- Function: pushes and pulls a syringe's plunger by its thumb rest.
- Datum: z = 0 at the end face of the arm that carries it, positive toward the syringe; y = 0 at the axis of a 10 mL syringe, positive away from the machine; x across.
- Arm: end face 24 mm wide, from y = -40 to -20, with M4 threads at x = ±6, y = -30.
- Thumb rests: 2 mm thick, up to 30 mm across. Axes lie at y = -10.5, 0, 12 or 26 by syringe size. A robot lowers them in from +y.
- A 2 mm keeper plate covers them, with M3 screws at x = ±27, y = -12 and 22.
- Room: z up to 13.5 under the keeper; y above -42.
- Force: 200 N either way, at y = 26 for the largest syringe.
- Quantity 60 a year; wiped with alcohol.

The load stands 56 mm from the two bolts, so this is a plate in bending. I mill it from 6061, 12 mm thick, and anodise it.

A pocket 2.6 mm deep takes the thumb rest with 0.6 mm of play. It is 36 mm wide, open at the top, and starts at y = -19, so all four syringe axes fall inside it. The keeper closes it, and four M3 threads go right through the plate.

The plate is 68 mm wide for the keeper's screws and narrows to 28 mm at the arm. At the bolt line it is 48 mm wide. Less the two screw seats, the modulus is 33 x 12² / 6 = 790 mm³, and 200 x 56 N mm gives 14 N/mm².

When pulling, the plate pivots on the arm's lower edge, and each bolt sees 200 x 66 / 10 / 2 = 660 N, well within an M4. The heads are sunk 4.2 mm, so nothing stands in the syringe's way.

CAD program (build123d, mm):

```python
"""Plunger hook. The thumb rest drops into the recess, under a keeper.
Drawn the other way up from the brief: z = 0 is the face that carries the keeper, and z runs toward the arm, whose end face lies at z = 12."""

import math
from build123d import *

CLEAR = {2: 2.4, 2.5: 2.9, 3: 3.4, 4: 4.5, 5: 5.5, 6: 6.6, 8: 9, 10: 11}
HEAD = {2: 3.8, 2.5: 4.5, 3: 5.5, 4: 7, 5: 8.5, 6: 10, 8: 13, 10: 16}  # ISO 4762


def grid(xs, ys):
    return [(x, y) for x in xs for y in ys]


def both(size):
    return (-size, size)


FACE_Z = 88
FACE_T = 20
SYRINGE_Z = 150
BAR_Z = FACE_Z + FACE_T + 2
HOOK_T = 12
SEAT_TOP = 32
RECESS = 2.6
HOOK_ARM = (24, 20)
HOOK_ARM_SCREWS = both(6)
DOWN = (Align.CENTER, Align.CENTER, Align.MAX)
CUT = Mode.SUBTRACT


def top(z):
    return Pos(0, 0, z)


def under(z):
    """A face that looks down; x is kept and y turns round."""
    return Pos(0, 0, z) * Rot(180, 0, 0)


def holes(face, points, d, depth):
    with Locations(*[face * Pos(*p) for p in points]):
        Cylinder(d / 2, depth, align=DOWN, mode=CUT)


def counterbored(face, points, size, depth, sunk):
    holes(face, points, CLEAR[size], depth)
    holes(face, points, math.ceil(HEAD[size]) + 0.5, sunk)


def outline(points):
    """A sketch through corners (x, y) or (x, y, radius)."""
    area = sum(a[0] * b[1] - b[0] * a[1] for a, b in zip(points, [*points[1:], points[0]]))
    with BuildSketch() as sketch:
        Polygon(*[p[:2] for p in (points if area > 0 else points[::-1])], align=None)
        for x, y, radius in (p for p in points if len(p) > 2 and p[2]):
            fillet(sketch.vertices().sort_by_distance((x, y, 0))[0], radius)
    return sketch.sketch


def rectangle(x0, x1, y0, y1, r=0):
    return [(x0, y0, r), (x1, y0, r), (x1, y1, r), (x0, y1, r)]


def prism(points, z0, z1, mode=Mode.ADD, on=Plane.XY):
    extrude(on.offset(z0) * outline(points), z1 - z0, dir=on.z_dir, mode=mode)


def block(x0, x1, y0, y1, z0, z1, r=0, mode=Mode.ADD):
    prism(rectangle(x0, x1, y0, y1, r), z0, z1, mode)


def mirrored(half):
    return half + [(-x, *rest) for x, *rest in half[::-1]]


KEEPER_SCREWS = grid(both(27), (-12, 22))
HOOK_FOOT = BAR_Z - SYRINGE_Z
HOOK_BOLTS = grid(HOOK_ARM_SCREWS, [HOOK_FOOT + HOOK_ARM[1] / 2])

with BuildPart() as hook:
    prism(mirrored([(14, HOOK_FOOT, 3), (34, -20, 8), (34, SEAT_TOP, 3)]), 0, HOOK_T)
    block(-18, 18, -19, SEAT_TOP + 12, 0, RECESS, 8, CUT)
    holes(top(HOOK_T), KEEPER_SCREWS, 3, HOOK_T)
    counterbored(under(0), [(x, -y) for x, y in HOOK_BOLTS], 4, HOOK_T, 4.2)

result = hook.part
```
